One end of a cylindrical electronics housing, used 250 m deep in the sea, needs a closure that also carries every connector and cools a power converter losing up to 40 W. The tube is 120 mm outside, bored 102 mm for 27 mm, with six M4 threads on a 111 mm circle; the connectors are one 3/4-16 UNF and five 7/16-20 UNF, whose locking sleeves are 32 and 20 mm across and need room for fingers, and an M6 earthing strap is attached outside. Inside, the converter's heat sink is held by two M6 screws, 21 mm to either side of the axis and 31.5 mm below it. It must come off on deck without prying; two a year.

Sealing comes first. A spigot 25 mm long carries two O-rings of 3.5 mm cord, with 2.75 mm between groove and bore, a squeeze of 21%. At depth the sea presses the lid home with 2.5 MPa × 8,170 mm² = 20 kN, so the M4 screws need to hold it only on deck.

Flange and spigot together are 37 mm thick. That gives the blind M6 holes from both faces room to end in solid metal, and it spreads the converter's heat. The inner face stays bare of anodising for the same reason.

The large port is central. The small ones sit on a 40 mm radius, 60° apart, which leaves 20 mm between their sleeves. The sixth place takes the earthing strap.

Two threaded holes between the clearance holes let the lid's own screws jack it out. The 6061 blank is turned in one piece, then drilled and tapped on the mill.

CAD program (build123d, mm):

```python
"""Rear lid. Its inner face and the bonding strap's seat are left bare, for heat and for the earth."""

import math
from build123d import *

PITCH = {3: 0.5, 4: 0.7, 5: 0.8, 6: 1, 8: 1.25}
CLEAR = {3: 3.4, 4: 4.5, 5: 5.5, 6: 6.6, 8: 9}
PORT = 11.11
PORT_CORE = 9.9
PORT_DEEP = 14
MAIN_PORT = 19.05
MAIN_CORE = 17.5
MAIN_DEEP = 18
DEEP = {"lid": 15, "sink": 12, "bond": 12, "spline": 7, "cup": 6.6, "hub screw": 12, "hub": 9.5, "case": 13, "plate": 8, "nose": 10, "stud": 14,
        "strap": 16, "eye": 10, "button": 10, "camera": 12, "sled": 8, "socket": 6, "reflector": 8.5,
        "lamp": 11.5}  # depths of the blind threads
GLAND_DEEP = 1.5
GLAND_WIDE = 2.7
SIDES = (-1, 1)
HOUSING_D = 120
SEAL_BORE = 102
LID_T, LID_SPIGOT, LID_PCD, LID_SCREWS, JACK_FIRST = 12, 25, 111, 6, 90
BIG_GLAND_D = 96.5
BIG_GLAND_WIDE = 4.7
BIG_GLAND_Z = (2.5, 9.5)
PORT_R, PORT_FIRST, PORT_STEP = 40, -30, 60  # 20 between the locking sleeves; the sixth place, below, takes the bonding strap
PORT_PINS = {"Drive": 6, "Hydrophone": 5, "Lamp": 4, "Sound": 3, "Camera": 8}  # no plug fits another port
SINK_SCREW = (21, -31.5)
MODULE_BORE = 68


def half_section(*corners):
    """Half the section of a round piece about z, from corners (diameter, z) or (diameter, z, chamfer)."""
    points = [Vector(c[0] / 2, c[1]) for c in corners]
    outline = []
    for k, (corner, p) in enumerate(zip(corners, points)):
        if len(corner) == 3:
            outline += [p + (q - p).normalized() * corner[2] for q in (points[k - 1], points[(k + 1) % len(points)])]
        else:
            outline.append(p)
    with BuildSketch(Plane.XZ) as section:
        Polygon(*outline, align=None)
    return section.sketch


def gland(d, low, bore=MODULE_BORE, deep=GLAND_DEEP, wide=GLAND_WIDE):
    """The corners of an O-ring groove in a spigot of diameter d that seals in that bore."""
    root = bore - 2 * deep
    return [(d, low), (root, low), (root, low + wide), (d, low + wide)]


def polar(r, angle):
    return r * math.cos(math.radians(angle)), r * math.sin(math.radians(angle))


def drilled_depth(d, deep):
    """How deep the core hole under a blind thread goes."""
    return deep + 3 * PITCH[d]


def tapped(d, deep):
    """Blind tapped holes at the current locations."""
    Hole(d / 2, deep)
    Hole(round(d - PITCH[d], 1) / 2, drilled_depth(d, deep))


def port(d, core, deep):
    """Tapped ports at the current locations; the core hole goes right through."""
    Hole(d / 2, deep)
    Hole(core / 2)


def under(z):
    """A face at height z that looks down."""
    return Location((0, 0, z), (180, 0, 0))


def lid_section():
    """z = 0 lies on the tube's end; the spigot with its two seals points down."""
    d, deep = SEAL_BORE - 0.06, (SEAL_BORE - BIG_GLAND_D) / 2
    glands = [c for z in BIG_GLAND_Z[::-1] for c in gland(d, -z - BIG_GLAND_WIDE, SEAL_BORE, deep, BIG_GLAND_WIDE)]
    return half_section((0, -LID_SPIGOT), (d, -LID_SPIGOT, 1), *glands, (d, 0), (HOUSING_D, 0), (HOUSING_D, LID_T, 0.8), (0, LID_T))


def lid_holes(pcd=LID_PCD, screws=LID_SCREWS):
    """At the current location: the screw holes, and two threads in which two of those screws jack the lid out of its bore."""
    with PolarLocations(pcd / 2, screws):
        Hole(CLEAR[4] / 2)
    with PolarLocations(pcd / 2, 2, JACK_FIRST):
        Hole(4 / 2)  # tapped M4


PORT_PLACES = {kind: polar(PORT_R, PORT_FIRST + k * PORT_STEP) for k, kind in enumerate(PORT_PINS)}
BOND_PLACE = (0, -PORT_R)
SINK_SCREWS = [(s * SINK_SCREW[0], SINK_SCREW[1]) for s in SIDES]

with BuildPart() as lid:
    revolve(lid_section(), Axis.Z)
    with Locations((0, 0, LID_T)):
        port(MAIN_PORT, MAIN_CORE, MAIN_DEEP)
        with Locations(*PORT_PLACES.values()):
            port(PORT, PORT_CORE, PORT_DEEP)
        with Locations(BOND_PLACE):
            tapped(6, DEEP["bond"])
        lid_holes()
    with Locations(*[Pos(x, y) * under(-LID_SPIGOT) for x, y in SINK_SCREWS]):
        tapped(6, DEEP["sink"])

result = lid.part
```
